Behind the wing of a survey drone, a removable cover closes the avionics bay. Something must carry the front part of its edge and keep rain out. Positions: mm aft of the nose, then above the floor.

- Fuselage skin and cover are both 1 mm thick and flush outside. The skin is in two halves that meet on the centreline.
- The opening's lower edge starts at (722, 278) and falls aft at 8.5 degrees. Its front edge leans forward by 20 degrees as it rises.
- Four M2.5 screws, square to the skin, hold this part of the cover: at (729, 284) and (870, 262) on both flanks. They take threaded inserts 4 long for a 3.5 hole, and their tips reach 6 below the outside.
- A foam tape, 6.5 wide and 2 thick, seals when squeezed to 1.4.
- A bulkhead ends at 670; the next length of edge begins at 900.
- Air suction on the whole cover is about 10 N.

We need 150 a year.

The piece follows a doubly curved skin, steps down for a tape and carries bosses at four different angles. At 150 a year that suits printing in PA12 powder, with no tool and no supports.

A flange 1 mm thick reaches 6 mm past the opening, seen from the side, and lies 0.15 mm under the skin to leave room for glue. It also ties the two halves together. Further in, the ledge steps down to a bed 2.4 mm below the outside. Under a 1 mm cover that leaves the 1.4 mm which the tape needs. The rebate is at least 8 mm wide all round for a 6.5 mm tape. That is measured on the bed, so in plan it takes the full 8 mm across the front, but only 5.1 mm to 6.3 mm on the steeper flanks. A single width in plan of 4.6 mm would leave a bed only 4.7 mm wide across the front, and 7.3 mm narrowing to 6 mm along the flanks, so the tape would hang over the inner edge by up to 1.8 mm. The next length of edge has such a narrow bed. Its designer is asked to widen it to 8 mm as well, by 2 mm where the two meet and by up to 3.3 mm at its back end.

The screws stand outboard of the tape, so water at their holes hasn't passed the seal. Their bosses are 7.5 mm across and blind: the holes end 7.8 mm below the outside, clear of the screws' tips, with 1.2 mm of floor beneath.

The model, in build123d:

```python
"""Front ledge."""

import functools
import math
from bisect import bisect
from build123d import *

BOND = 0.15  # glue line between a skin and what it covers
PLATE = 2  # plywood and laminate sheet
HULL_WALL = 1
HULL = [
    (0, 0, 212, 212, 212, 2, 2),
    (10, 15, 203, 220, 211, 2, 2),
    (35, 34, 198, 233, 213, 2, 2),
    (80, 57, 191, 256, 217, 2, 2.1),
    (150, 80, 183, 290, 222, 2.1, 2.3),
    (250, 94, 175, 327, 228, 2.15, 2.4),
    (370, 97, 169, 351, 230, 2.15, 2.4),
    (500, 92, 164, 355, 228, 2.15, 2.4),
    (630, 83, 163, 339, 223, 2.15, 2.4),
    (760, 72, 165, 310, 216, 2.15, 2.4),
    (900, 59, 168, 275, 208, 2.1, 2.3),
    (1050, 45, 170, 245, 201, 2.1, 2.2),
    (1200, 34, 169, 226, 196, 2, 2),
    (1330, 28, 166, 220, 193, 2, 2),
    (1400, 27, 165, 219, 192, 2, 2),
    (1440, 27, 165, 219, 192, 2, 2),
]
COVER_CORNER, COVER_SLOPE, COVER_LENGTH, COVER_LEAN = (722, 278), 8.5, 314, 20
COVER_END = (COVER_CORNER[0] + COVER_LENGTH * math.cos(math.radians(COVER_SLOPE)), COVER_CORNER[1] - COVER_LENGTH * math.sin(math.radians(COVER_SLOPE)))
COVER = ([COVER_CORNER, COVER_END, (COVER_END[0] + 120 * math.tan(math.radians(COVER_SLOPE)), COVER_END[1] + 120), (COVER_CORNER[0] - 90 * math.tan(math.radians(COVER_LEAN)), COVER_CORNER[1] + 90)], 6)
COVER_SCREWS = [(729, 284), (870, 262), (1021, 239)]
LEDGE = 6
LEDGE_T = 1
LEDGE_SPLIT = 900
TAPE_GAP = 1.4
REBATE = 8
COVER_RIM = 9.5
MAIN_FRAME_Y = 668
CUT, CLIP = Mode.SUBTRACT, Mode.INTERSECT


def curve(xs, ys):
    """The natural cubic spline through the points, as a function."""
    steps = [b - a for a, b in zip(xs, xs[1:])]
    rates = [(b - a) / h for a, b, h in zip(ys, ys[1:], steps)]
    gain, load = [0], [0]
    for k in range(1, len(steps)):
        pivot = 2 * (steps[k - 1] + steps[k]) - steps[k - 1] * gain[-1]
        gain.append(steps[k] / pivot)
        load.append((6 * (rates[k] - rates[k - 1]) - steps[k - 1] * load[-1]) / pivot)
    bends = [0]
    for g, f in zip(gain[::-1], load[::-1]):
        bends = [f - g * bends[0], *bends]

    def value(x):
        k = min(max(bisect(xs, x) - 1, 0), len(steps) - 1)
        t = (x - xs[k]) / steps[k]
        return ys[k] + t * (ys[k + 1] - ys[k]) - steps[k] ** 2 * t * (1 - t) * ((2 - t) * bends[k] + (1 + t) * bends[k + 1]) / 6

    return value


def faired(rows, scale=lambda s: s):
    """A function that gives the row at any station."""
    columns = [curve([scale(r[0]) for r in rows], [r[k] for r in rows]) for k in range(1, len(rows[0]))]
    return lambda s: [column(scale(s)) for column in columns]


def spaced(a, b, count, crowd=1.0):
    """Stations from a to b, closer together near a if crowd is over 1."""
    return [a + (b - a) * (k / (count - 1)) ** crowd for k in range(count)]


def oval(turn, half, low, high, widest, above=2, below=2):
    """A point, across and up, of a section that is an ellipse at a fullness of 2 and squarer beyond."""
    c, s = math.cos(turn), math.sin(turn)
    power = above if s > 0 else below
    reach = (abs(c) ** power + abs(s) ** power) ** (-1 / power)
    return half * c * reach, widest + (high - widest if s > 0 else widest - low) * s * reach


def ring(points):
    return Wire([Edge.make_spline(points, periodic=True, parameters=list(range(len(points) + 1)))])


def turns(count=36, seam=-1):
    return [2 * math.pi * k / count + seam * math.pi / 2 for k in range(count)]


def block(x0, x1, y0, y1, z0, z1):
    return Solid.make_box(x1 - x0, y1 - y0, z1 - z0, Plane((x0, y0, z0)))


def bar(start, end, d):
    way = Vector(end) - Vector(start)
    return Solid.make_cylinder(d / 2, way.length, Plane(start, z_dir=way))


def side_view(opening, grow=0.0):
    """An opening's outline, grown all round."""
    corners, radius = opening
    with BuildSketch() as side:
        Polygon(*corners, align=None)
        if grow:
            offset(amount=grow, kind=Kind.INTERSECTION)
        if radius and radius + grow > 0:
            fillet(side.vertices(), radius + grow)
    return side.sketch


def across(opening, grow=0.0, x0=-150, x1=150):
    """That outline, drawn across the aircraft."""
    outline = side_view(opening, grow)
    with BuildPart() as part:
        extrude(Plane.YZ.offset(x0) * outline, amount=x1 - x0, dir=(1, 0, 0))
    return part.part


hull_row = faired(HULL, math.sqrt)


@functools.cache
def hull_section(y, depth=0.0):
    """The fuselage's row at y, 'depth' under the outside."""
    row, ahead = hull_row(y), hull_row(y + 0.01)
    return [v + way * depth * math.hypot(1, (w - v) / 0.01) for v, w, way in zip(row, ahead, (-1, 1, -1, 0, 0, 0))]


def hull(y, turn, depth=0.0):
    x, z = oval(math.pi / 2 - turn, *hull_section(y, depth))
    return Vector(x, y, z)


def half_width(y, z, depth=0.0):
    half, low, high, widest, above, below = hull_section(y, depth)
    power, height = (above, high - widest) if z > widest else (below, widest - low)
    return half * (1 - (abs(z - widest) / height) ** power) ** (1 / power)


def on_hull(y, z, side=1):
    """The place on the fuselage's flank, with z pointing out of it."""
    x = half_width(y, z)
    return Plane((side * x, y, z), z_dir=(side, (x - half_width(y + 0.01, z)) / 0.01, (x - half_width(y, z + 0.01)) / 0.01)).location


@functools.cache
def hull_body(depth=0.0, front=None, back=HULL[-1][0] - 3):
    """All of the fuselage that lies 'depth' or more under its outside, between two stations."""
    stations = spaced(front, back, max(5, round((back - front) / 25))) if front else spaced(0.4 + depth, back, 44, 1.8)
    return Solid.make_loft([ring([hull(y, t, depth) for t in turns(32)]) for y in stations])


INSIDE = HULL_WALL + BOND


def pins(places, d, top, bottom):
    """Round bars on the z axes of these places."""
    return [bar((0, 0, bottom), (0, 0, top), d).moved(place) for place in places]


def cover_screws():
    return [on_hull(y, z, side) for y, z in COVER_SCREWS for side in (1, -1)]


def in_plan(sketch):
    """An outline drawn upward through the aircraft."""
    return Solid.extrude(sketch.face(), (0, 0, 400))


def cover_rim(inset):
    """In plan, 'inset' within the outer edge of the rebate under the rear cover, measured on the bed. On the flanks its slope is taken to fall evenly from 51 degrees at the cover's corner to 38 at the split; across the front it is small and left out."""
    (front, z), fall, ends = COVER_CORNER, math.tan(math.radians(COVER_SLOPE)), COVER_RIM + inset

    def beside(y):
        """The same on the flanks, as seen in plan."""
        return COVER_RIM + inset * math.cos(math.radians(51 - 13 * (y - front) / (LEDGE_SPLIT - front)))

    return in_plan(both_sides([(half_width(y, z - (y - front) * fall) - beside(y), y) for y in spaced(front - 10 + ends, COVER_END[0] - ends, 8)]))


def ledge(band, screws, d, front, back, rim=None, end=None, boss=INSIDE + 0.5):
    """A bonded strip under a seam, with blind bosses for the inserts, which begin 'boss' under the outside. Within 'rim' it steps down for the foam tape; a wall closes it behind 'end'."""
    outside, inside, bed = hull_body(INSIDE, front, back), hull_body(INSIDE + LEDGE_T, front, back), HULL_WALL + TAPE_GAP
    rooms = [inside & block(-100, 100, front, end, 100, 400) if end else inside]
    if rim:
        rooms = [rim(REBATE), hull_body(bed + LEDGE_T, front, back), inside - rim(-2), rim(0) - hull_body(bed, front, back)]
    with BuildPart() as part:
        add(outside)
        add(band, mode=CLIP)
        for room in rooms:
            add(room, mode=CUT)
        if screws:
            add(pins(screws, d + 4, -boss, -9))
            add(pins(screws, d, 0, -7.8), mode=CUT)
    return part.part


def both_sides(points):
    """A face between a port outline and its mirror image."""
    with BuildSketch() as sketch:
        with BuildLine():
            port, starboard = Spline(*points), Spline(*[(-x, y) for x, y in points])
            Line(port @ 0, starboard @ 0)
            Line(port @ 1, starboard @ 1)
        make_face()
    return sketch.sketch


front = MAIN_FRAME_Y + PLATE + 1
back = LEDGE_SPLIT
screws = cover_screws()[:4]

result = ledge(across(COVER, LEDGE) & block(-100, 100, front, back, 200, 400), screws, 3.5, front - 5, back + 5, cover_rim)
```
